Cylinder, head and delivery tube of a small compressor are cooled by a fan that rides on the end of its crank pin. Measure down the crank's axis from the connecting rod's mid-plane. The pin is 12 mm across, stands 16 mm off the axis and ends at 13; it has a flat, on the side away from the axis and 4.5 mm from its own centre, over the last 8.5 mm, and an M5 thread in its end. The rod's bearing ring ends at 4 and its big end, which orbits with the pin, at 7.5. The big end is open round the pin; its circlip leaves 19.8 mm free. Air comes up through a 56 mm hole in a wall whose face is at 31.6, and must leave sideways. The nearest pipe passes 53 mm from the axis. Speed is 3,550/min; the air round it is warm. 100,000 fans a year.

The pin circles the crank's axis, so a fan centred on the pin would wobble. The hub is therefore 16 mm off centre, and the 80 mm back plate turns true about the crank. A D-shaped bore on the pin's flat fixes its angle. The hub's 2.5 mm floor rests on the pin's end under an M5 screw.

The plate begins at 9, which leaves 1.5 mm to the big end. The hub rises through to 4.1, just short of the bearing's inner ring, and stops that ring from creeping off.

Twenty-four blades, 18 mm deep, stand round an inner circle of about 56 mm, the size of the air hole. They end at 29, with 2.6 mm to the wall. Their tips run at about 14.5 m/s.

Glass-filled nylon, injection moulded, suits the warmth and the thin blades. These taper by half a degree along the pull.

The model, in CadQuery:

```python
"""Pump fan. 24 blades on a back plate, which sits on the crank pin; the hub is off centre by the throw."""

from math import radians, sqrt, tan
import cadquery as cq

THROW = 16
ROD_MOUTH = 7.5
PIN = 12.01
PIN_END = -13
PIN_FLAT = 4.5

FAN_BACK = -ROD_MOUTH - 1.5  # clear of the big end


def post(d, z0, z1, draft):
    """A round post on the crank pin's axis, d across at z0, that narrows toward z1."""
    height = abs(z1 - z0)
    end_radius = d / 2 - height * tan(radians(draft))
    cone = cq.Solid.makeCone(
        d / 2, end_radius, height, cq.Vector(THROW, 0, z0), cq.Vector(0, 0, z1 - z0)
    )
    return cq.Workplane(obj=cone)


def d_hole(d, flat):
    """A round profile with a flat on its +x side, at the end of the pin."""
    y = sqrt((d / 2) ** 2 - flat**2)
    return (
        cq.Workplane("XY", origin=(THROW, 0, PIN_END))
        .moveTo(flat, -y)
        .threePointArc((-d / 2, 0), (flat, y))
        .close()
    )


# back plate and hub
body = (
    cq.Workplane("XY", origin=(0, 0, FAN_BACK - 2))
    .circle(80 / 2)
    .extrude(2)
    .union(post(17, FAN_BACK, -4.1, 1))
    .union(post(17, FAN_BACK - 2, PIN_END - 2.5, 1))
)

# blades, drawn down from the back plate
blade = (
    cq.Workplane(cq.Plane((0, 0, FAN_BACK - 2), (1, 0, 0), (0, 0, -1)))
    .center(0.75, 0)
    .rect(11.5, 1.8)
    .extrude(29 + FAN_BACK - 2, taper=0.5)
    .rotate((0, 0, 0), (0, 0, 1), 30)
    .val()
)
blades = (
    cq.Workplane("XY")
    .polarArray(33, 0, 360, 24)
    .eachpoint(lambda loc: blade.moved(loc))
)
body = body.union(blades)

# seat for the crank pin, with its round mouth and the screw hole
body = body.cut(d_hole(PIN + 0.1, PIN_FLAT + 0.05).extrude(8.4))
body = body.cut(
    cq.Workplane("XY", origin=(THROW, 0, -4.7)).circle((PIN + 0.1) / 2).extrude(4.7)
)
body = body.cut(cq.Workplane("XY", origin=(THROW, 0, -20)).circle(5.5 / 2).extrude(20))

result = body
```
